Please design the seal between a pesticide tank and its screw cap. The neck's rim is flat, 72 mm inside and 78 mm outside. The cap has a plain recess above its thread, 82.6 mm in diameter and 7.2 mm high, where the seal has to stay by itself when the cap is off. The thread has a 5 mm pitch. A gloved hand gives about 100 N of closing force, and the tank holds back only 0.05 bar of liquid, though it sloshes in flight. A vent valve, 16 mm across, sits in the middle of the cap and must stay free. 3,000 a year, plus spares.

The closing force is small and the rim is moulded plastic, so the seal must be soft. Closed-cell polyethylene foam gives way at 100 N and doesn't soak up liquid. Over the rim's 707 mm² that force makes 0.14 MPa, against 0.005 MPa in the tank.

It is a flat ring die cut from 3 mm sheet. The outside is 83 mm, 0.4 mm more than the recess, so it stays in the cap without glue. A width of 6 mm brings the inside to 71 mm and covers the whole rim, with the middle open for the vent.

With 3 mm of thickness it can be squeezed by 1 mm, a fifth of a turn of the cap, and still follow an uneven rim.

CAD program (FreeCAD, mm):

```python
"""Cap gasket. Closed-cell polyethylene foam, which a hand squeezes with about 100 N"""

import FreeCAD as App
import Part
from FreeCAD import Vector

NECK_D = 78
NECK_RIDGE = 1.9
CAP_PLAY = 0.3
CAP_BORE = NECK_D + 2 * (NECK_RIDGE + CAP_PLAY)
LINER_T = 3
CAP_GASKET = (CAP_BORE + 0.6, 6)  # diameter, width


def tube(d, wall, length):
    outer = Part.makeCylinder(d / 2, length)
    inner = Part.makeCylinder(d / 2 - wall, length + 2, Vector(0, 0, -1))
    return outer.cut(inner)


result = tube(*CAP_GASKET, LINER_T)
Part.show(result)
```
